- Fixes a forked steel tab, 1.5 mm thick with a 6 mm hole, to the back of an iron casting in a hand plane.
- The casting has a hole tapped 5.56 mm × 1.058 mm (7/32-24), 8.2 mm deep from the face on which the tab lies.
- The tab is pushed and pulled with up to 80 N, 13.5 mm below the screw. Its upper edge is 6.5 mm above the screw and acts as a fulcrum.
- Other parts come within 7.5 mm of the screw's axis above, and 8 mm below.
- Fitted once with a plain screwdriver, and seldom undone. Damp workshops.
- Quantity: 8,000 a year.

Prying sets the load: 80 × (13.5 + 6.5)/6.5 is about 250 N. On a thread root of 14 mm² that is under 20 MPa, so plain cold-heading steel is ample. The screw is headed, slotted, thread rolled and blackened, which wastes no bar.

It is 8 mm long. Through the 1.5 mm tab that leaves 6.5 mm of thread in the iron, more than one diameter, and the tip stays 1.7 mm short of the end of the tapping.

The head is 9 mm across, so it covers the 6 mm hole by 1.5 mm all round and keeps 3 mm clear of the neighbour above and 3.5 mm of the one below. It is 2.8 mm high with a low dome. The slot is 1.2 mm wide and 1.4 mm deep, half the head's height.

CAD program (CadQuery, mm):

```python
"""Tab screw."""

import math

import cadquery as cq

TAB_SCREW_D = 5.56
TAB_SCREW = (TAB_SCREW_D, 8, 9, 2.8, 1.2, 1.2, 1.4)


def driver_slot(top, width, depth):
    return (
        cq.Workplane("XY", origin=(0, 0, top - depth))
        .box(30, width, 2 * depth, centered=(True, True, False))
    )


def slotted_screw(d, length, head_d, head_h, dome, slot_w, slot_depth):
    dome_r = ((head_d / 2) ** 2 + dome**2) / (2 * dome)
    half_angle = math.asin(head_d / 2 / dome_r) / 2
    dome_mid = (
        dome_r * math.sin(half_angle),
        head_h - dome_r * (1 - math.cos(half_angle)),
    )
    screw = (
        cq.Workplane("XZ")
        .moveTo(0, -length)
        .lineTo(d / 2, -length)
        .lineTo(d / 2, 0)
        .lineTo(head_d / 2, 0)
        .lineTo(head_d / 2, head_h - dome)
        .threePointArc(dome_mid, (0, head_h))
        .close()
        .revolve(360, (0, 0, 0), (0, 1, 0))
    )
    return screw.cut(driver_slot(head_h, slot_w, slot_depth))


result = slotted_screw(*TAB_SCREW)
```
